- Keeps a compressor's outlet shut until the tank has 5.5 bar, within 0.5. Make 3,000 a year.
- Datum: the piston's foot, resting on a check plate, z up.
- It slides in an aluminium bonnet with a 38 mm bore. The bore starts at z = 12, and its lead-in ends at z = 15. At z = 45 it steps in to 34 mm, which stops the piston after 7 mm.
- A coil spring, 32 mm outside and 22 inside, stands on the piston at z = 38. It pushes with 520 N when shut and 845 N when open. The spring's room is vented to the outside.
- The plate has a stem, 9.9 mm across and 14 long, guided in the piston. Above the stem a light spring of 9 mm outside needs 16 mm. The plate must drop freely by 7 mm when the main blows back.
- Air below the piston reaches 15 bar and may be damp.

Friction would shift the opening pressure, so the piston must seal with little drag and not tip. I turn it from brass, 37.7 mm across, and let two PTFE slide rings carry it in the bore. They sit 16 mm apart. The lower one starts just above the lead-in, so it is always guided.

Between them an O-ring of 2 mm cord is squeezed by only an eighth.

The body is 38 mm high, which leaves the 7 mm of travel. At 15 bar the air lifts it with 1.5 x 1,134 = 1,700 N. Less the spring's 845, about 860 N rests on the bonnet's step. A 21 mm pilot on top centres the spring.

The stem's bore is 10 mm across and 30 deep, for 14 mm of stem and 16 of spring. It is finished in one holding with the outside, so both run true. A 2 mm side hole below the O-ring lets air into this bore. Without it, suction would slow the plate's fall.

CAD program (CadQuery, mm):

```python
"""Pressure piston."""

import cadquery as cq

EDGE = 0.5
GROOVE_PLAY = 0.1
STEM_D = 10
PISTON_D, PISTON_H, PISTON_BORE, PISTON_SEAL_Z, PISTON_GAP = 38, 38, 30, 27.5, 0.3
PISTON_GLAND = (3.5, 2.7)  # squeezes its cord of 2 by an eighth, for little drag: under the bore's diameter, width
SLIDE_RING, SLIDE_RINGS_Z = (PISTON_D, 1.5, 4), (17.5, 33.5)  # keep the piston from tipping: bore, thickness, width
PILOT_H = (5, 4)
PILOT_PLAY = 1
PISTON_VENT = ((0, -PISTON_D / 2, 22.5), (2, PISTON_D / 2))  # mouth, (diameter, depth)
PRESSURE_SPRING = (5, 32, 7, 71.3, 60)  # 520 N; with the seals' drag and rebound the valve opens at 590
PILOT_D = PRESSURE_SPRING[1] - 2 * PRESSURE_SPRING[0] - PILOT_PLAY


def recess(root, z, width):
    """The metal that a groove takes away, centred on z."""
    return (
        cq.Workplane("XY", origin=(0, 0, z - width / 2))
        .circle(PISTON_D)
        .circle(root / 2)
        .extrude(width)
    )


d = PISTON_D - PISTON_GAP
piston = (
    cq.Workplane("XY")
    .circle(d / 2)
    .extrude(PISTON_H)
    .faces("<Z or >Z")
    .edges()
    .chamfer(EDGE)
    .faces(">Z")
    .workplane()
    .circle(PILOT_D / 2)
    .extrude(PILOT_H[0])
    .cut(recess(PISTON_D - PISTON_GLAND[0], PISTON_SEAL_Z, PISTON_GLAND[1]))
)

outside, thick, wide = SLIDE_RING
for z in SLIDE_RINGS_Z:
    piston = piston.cut(recess(outside - 2 * thick, z, wide + GROOVE_PLAY))

piston = piston.faces("<Z").workplane().hole(STEM_D, PISTON_BORE)

mouth, (vent_d, vent_depth) = PISTON_VENT
vent = cq.Workplane("XZ", origin=mouth).circle(vent_d / 2).extrude(-vent_depth)

result = piston.cut(vent)
```
